The part wanted is the spindle of a small outrunner motor that carries a propeller. Heights are from the motor's mounting face.

- Two 4 × 9 × 4 mm shielded bearings, at 1.3 to 5.3 and 8.8 to 12.8. The spindle must slide out of them. Only the inner ring may be touched, up to 5.2 mm diameter.
- Below them come a 0.3 mm shim, a rubber washer (4 mm bore, 1 mm thick, to be squeezed to 0.8) and a brass washer, held by an M2 screw from below.
- The rotor's aluminium hub has a 5.00 mm bore, from 13.8 to 18.
- On it sits a propeller with 5.05 mm bore and 7 mm hub, then an M5 nut 6.6 mm high.

The propeller pulls upward with 18 N. Torque peaks at 0.22 N m, and speed at 42,180 rpm. Crashes bend spindles. Keep it light. We need 8,000 a year.

Bearing seats and crashes call for a hard, true spindle, so I turn it from 420 stainless steel, harden it and grind it.

The journal is 3.994 mm, which slides in the bearings. Its lower end stops at 0.2. The brass washer meets it there, so the rubber is always squeezed to 0.8 mm, however hard the M2 screw is driven.

Above the upper bearing, a 5.2 mm collar touches only the inner ring. A 7 mm flange follows and bears against the hub's underside. When the nut pulls the spindle up, flange and nut clamp hub and propeller, and the press fit needn't hold alone. The seat is 5.03 mm, for 0.03 mm of interference.

The top is at 31.7, just above the nut. The M5 thread starts at 24, inside the propeller hub, so the nut can always tighten. A 2 mm bore, 16 mm deep from the top, saves 0.4 g. It ends at 15.7, which leaves the section at the upper bearing solid.

The part in build123d (millimetres):

```python
"""Shaft."""

from build123d import *

BEARING_BORE = 4
JOURNAL_D = BEARING_BORE - 0.006
TUBE_TOP = 12.8
LEAD_IN = 0.3
RIM_Z = 13.8
SEAT_Z = 18
BOSS_Z = RIM_Z
SHAFT_Z, SHAFT_TOP, SHAFT_D, SHAFT_PRESS, COLLAR_D = 0.2, 31.7, 5, 0.03, 5.2  # M5 propeller shaft; the collar is the largest abutment of a shielded 684
SHAFT_FLANGE_D, SHAFT_FLANGE_Z = 7, 13.1  # bears the nut's pull under the bell
SHAFT_HOLLOW_D = 2
SHAFT_HOLLOW = 16
SHAFT_TAP = 6
UP = (Align.CENTER, Align.CENTER, Align.MIN)


def turned(profile):
    """The face that is revolved for a profile of (radius, z) corners."""
    return Plane.XZ * Face(Wire.make_polygon(profile))


journal, seat, stud, c = JOURNAL_D / 2, (SHAFT_D + SHAFT_PRESS) / 2, SHAFT_D / 2, LEAD_IN
with BuildPart() as shaft:
    revolve(turned([(0, SHAFT_Z), (journal - c, SHAFT_Z), (journal, SHAFT_Z + c), (journal, TUBE_TOP), (COLLAR_D / 2, TUBE_TOP), (COLLAR_D / 2, SHAFT_FLANGE_Z),
                    (SHAFT_FLANGE_D / 2, SHAFT_FLANGE_Z), (SHAFT_FLANGE_D / 2, BOSS_Z), (seat, BOSS_Z), (seat, SEAT_Z - c),
                    (stud, SEAT_Z), (stud, SHAFT_TOP - 0.5), (stud - 0.5, SHAFT_TOP), (0, SHAFT_TOP)]), Axis.Z)
    with Locations((0, 0, SHAFT_TOP)):
        Hole(SHAFT_HOLLOW_D / 2, SHAFT_HOLLOW)
    with Locations((0, 0, SHAFT_Z)):
        Cylinder(1, SHAFT_TAP, align=UP, mode=Mode.SUBTRACT)  # M2
        Cylinder(0.8, SHAFT_TAP + 1.5, align=UP, mode=Mode.SUBTRACT)

result = shaft.part
```
